This plate carries a robot's turntable and is raised on four screws. 300 a year; keep it light.

Datum: turntable axis, underside; x forward.
- Slewing ring on top: 516 mm outside, 463 mm bore, base at z 12, sixteen M8 screws on 490 mm, the first at 11.25 degrees from x.
- Below: four nut carriers at (±135, ±140), which float 0.4 mm until tightened, and four guides at (±50, ±130), which place the plate. All are 60 mm across, with 4 mm high spigots for 36 mm bores and four M5 threads on 50 mm, at 45 degrees to x. A 6 mm dowel stands 6 mm out of each nut carrier, 25 mm forward of its axis.
- Turning motor below (−160, 0): 50 mm spigot, four M5 threads on 70 mm, at 45 degrees to x.
- Camera hood: 164 mm bore, central.
- M12 sensor at (−158.5, −91.5).
- Four upright 8 mm pins at radius 272, at 60, 120, 240 and 300 degrees.
- A 9 mm grease elbow hangs at (0, 268); a skirt turns at radius 295.
- Load: 5.9 kN, plus 640 N m in a stop.

The blank is laser cut from 15 mm aluminium, a third of steel's weight. Ring seat and spigot bores are milled in one set-up, because they line up ring, motor and guides.

In a stop the worst carrier takes about 3 kN. The ring's screws lie 21 mm outside the carrier's edge, so a strip as wide as the carrier bends with 3,000 × 21 / (60 × 15² / 6) = 28 MPa.

A step 3 mm deep leaves a 462.9 mm boss that centres the slewing ring. The disc is 520 mm across, which supports the whole ring and passes the elbow by 3.5 mm. Only four ears, 20 mm wide, reach out to the pins, and they end 13 mm inside the skirt.

Screw heads are sunk 5.5 mm. Holes over the nut carriers are 5.8 mm, to allow the float; the others are 5.5 mm. The holes for the carriers' dowels are 6.8 mm, for the same float. There are also three 56 mm windows.

The model, in build123d:

```python
"""Lift plate."""

import math
from build123d import *

CLEAR = {3: 3.4, 4: 4.5, 5: 5.5, 6: 6.6, 8: 9}
DOWEL_D = 6
PRESS = 0.02
LEAD_IN = 0.5


def polar(r, angle):
    return r * math.cos(math.radians(angle)), r * math.sin(math.radians(angle))


def ring_of(d, count, start=0):
    return [polar(d / 2, start + 360 * k / count) for k in range(count)]


def corners(x, y):
    return [(x, y), (-x, y), (-x, -y), (x, -y)]


def around(centres, pattern):
    return [(cx + x, cy + y) for cx, cy in centres for x, y in pattern]


def on(z, points):
    return [(x, y, z) for x, y in points]


JACKS = corners(135, 140)
POSTS = corners(50, 130)
MOTOR_PILOT = 50
MOTOR_BOLTS = ring_of(70, 4, 45)
PLATE_T = 15
PLATE_D = 520
PLATE_BORE = 164
SEAT_STEP = 3
PLATE_WINDOWS, PLATE_WINDOW_D = [(165, 0), (0, 190), (0, -190)], 56
CARRIER_PILOT = 36
CARRIER_SCREWS = ring_of(50, 4, 45)
COUNTERBORE = (10, 5.5)
CARRIER_DOWEL = (25, 0)
FLOAT = 0.4
HOME = polar(183, 210)
GUARD_ANGLES = (60, 120, 240, 300)
GUARD_PIN_R = 272
GUARD_PIN_D = 8
EAR_W = 20
SEAT_R = 264
GUARD_PINS = [polar(GUARD_PIN_R, a) for a in GUARD_ANGLES]
MODULE = 4
PINION_TEETH = 20
RING_TEETH = 100
PINION_X = -MODULE * (RING_TEETH - PINION_TEETH) / 2
SLEW_RACE = 463
DISC_DOWEL_ANGLE = 11.25
SLEW_BOLTS = ring_of(490, 16, DISC_DOWEL_ANGLE)
FLIP = Rot(180, 0, 0)
FLOATING_SCREWS, PILOTED_SCREWS = around(JACKS, CARRIER_SCREWS), [*around(POSTS, CARRIER_SCREWS), *around([(PINION_X, 0)], MOTOR_BOLTS)]
CARRIER_DOWELS = around(JACKS, [CARRIER_DOWEL])
FLOATING_HOLE = 5 + 2 * FLOAT
PLATE_PILOTS = [(JACKS + POSTS, CARRIER_PILOT), ([(PINION_X, 0)], MOTOR_PILOT)]


def lift_plate_outline():
    """A disc with four ears for the upright pins."""
    with BuildSketch() as plan:
        Circle(PLATE_D / 2)
        for angle in GUARD_ANGLES[:2]:
            SlotCenterToCenter(2 * GUARD_PIN_R, EAR_W, rotation=angle)
    return plan.sketch


def under(z, points):
    return [Pos(x, y, z) * FLIP for x, y in points]


with BuildPart() as plate:
    extrude(lift_plate_outline(), PLATE_T)
    with BuildSketch(Plane.XY.offset(PLATE_T)):
        Circle(SEAT_R)
        Circle(SLEW_RACE / 2 - 0.05, mode=Mode.SUBTRACT)
    extrude(amount=-SEAT_STEP, mode=Mode.SUBTRACT)
    chamfer(plate.faces().filter_by(Plane.XY).group_by(Axis.Z)[-1].sort_by(SortBy.AREA)[-1].edges(), 2 * LEAD_IN)
    for places, d in (([(0, 0)], PLATE_BORE), (PLATE_WINDOWS, PLATE_WINDOW_D), (SLEW_BOLTS, 8), ([HOME], 12.5), (GUARD_PINS, GUARD_PIN_D - PRESS), (CARRIER_DOWELS, DOWEL_D + 2 * FLOAT)):
        with Locations(*places):
            Hole(d / 2)
    for places, d in PLATE_PILOTS:
        with Locations(*under(0, places)):
            CounterSinkHole(d / 2, d / 2 + 2 * LEAD_IN, counter_sink_angle=90)
    for places, d in ((FLOATING_SCREWS, FLOATING_HOLE), (PILOTED_SCREWS, CLEAR[5])):
        with Locations(*on(PLATE_T, places)):
            CounterBoreHole(d / 2, COUNTERBORE[0] / 2, COUNTERBORE[1])

result = plate.part
```
